Twelve equal packs, each 35 mm long and carrying one wound tooth, close into a servo motor's stator ring; this part is the sheet they are built from. From the motor's axis, the ring is shrunk into a bore of 75 mm (0 / -0.03) and surrounds a ten-pole rotor of 47 mm. Each tooth takes 100 turns of 0.45 mm wire over 0.2 mm film, and a plastic end cap locates in the yoke by a peg of 1.4 x 3.5 mm, 35.2 mm out. The field alternates at 250 Hz at rated speed and 500 Hz at most. The ring must still grip at 120 °C and pass 7.2 N m. About 25.2 million sheets are needed a year.

At 25.2 million a year, only a high-speed press makes sense. The sheet is 0.5 mm M400-50A, so 70 make a pack. Thinner sheet would lose less at 500 Hz but needs more strokes.

The piece is a T, so its tooth can be wound from outside. The tooth is 7 mm wide. Its flux splits both ways into the yoke, which is therefore about half as deep at the joints, 3.4 mm. The shoe is 10.5 mm wide and leaves a slot mouth of 2 mm. A 48 mm bore gives an air gap of 0.5 mm.

The outside is cut to 75.08 mm, so the ring is 0.08 to 0.11 mm tight. Aluminium outgrows iron by about 0.075 mm at 120 °C, so some grip remains.

One joint face has a rib of 0.7 mm radius and the other a groove of 0.73 mm, which line up neighbouring segments. The slot for the peg lies behind the tooth's middle, where the flux divides.

The model, in build123d:

```python
"""Stator lamination."""

import math
from build123d import *

FRAME = 80
HALF = FRAME / 2
TEETH, STATOR_D, STATOR_BORE = 12, 75, 48
STATOR_FIT = 0.08
SHEET = 0.5
TOOTH_W, SHOE_W, SHOE_BACK, YOKE_FACE = 7, 10.5, 24.8, 33
JOINT_AT, JOINT_R = 35.8, 0.7  # rib and groove between segments
PEG_X = 35.2
PEG_W = 1.5
PEG_L = 3.6


def polar(r, angle):
    return (r * math.cos(math.radians(angle)), r * math.sin(math.radians(angle)))


def slope(angle):
    return math.tan(math.radians(angle))


def outline(points, plane=Plane.XY):
    """A closed polygon; a third number rounds that corner."""
    with BuildSketch(plane) as sketch:
        with BuildLine():
            Polyline(list(dict.fromkeys(p[:2] for p in points)), close=True)
        make_face()
        for x, y, *radius in points:
            if radius:
                fillet(sketch.vertices().sort_by_distance((x, y))[0], radius[0])
    return sketch.sketch


HALF_PITCH = 180 / TEETH


def segment_outline():
    """One T: yoke, tooth and shoe along +X, a rib on one joint and a groove in the other."""
    joint = YOKE_FACE * slope(HALF_PITCH)
    side = [(STATOR_BORE / 2 - 2, SHOE_W / 2), (SHOE_BACK, SHOE_W / 2), (SHOE_BACK, TOOTH_W / 2), (YOKE_FACE, TOOTH_W / 2),
            (YOKE_FACE, joint), (HALF, HALF * slope(HALF_PITCH))]
    with BuildSketch() as sketch:
        add(outline([(x, -y) for x, y in side] + side[::-1]))
        Circle((STATOR_D + STATOR_FIT) / 2, mode=Mode.INTERSECT)
        Circle(STATOR_BORE / 2, mode=Mode.SUBTRACT)
        with Locations(polar(JOINT_AT, HALF_PITCH)):
            Circle(JOINT_R)
        with Locations(polar(JOINT_AT, -HALF_PITCH)):
            Circle(JOINT_R + 0.03, mode=Mode.SUBTRACT)
    return sketch.sketch


def peg_outline(play):
    with BuildSketch() as sketch:
        with Locations((PEG_X, 0)):
            SlotOverall(PEG_L - play, PEG_W - play, rotation=90)
    return sketch.sketch


with BuildPart() as lamination:
    extrude(segment_outline(), amount=SHEET)
    extrude(peg_outline(0), amount=SHEET, mode=Mode.SUBTRACT)

result = lamination.part
```
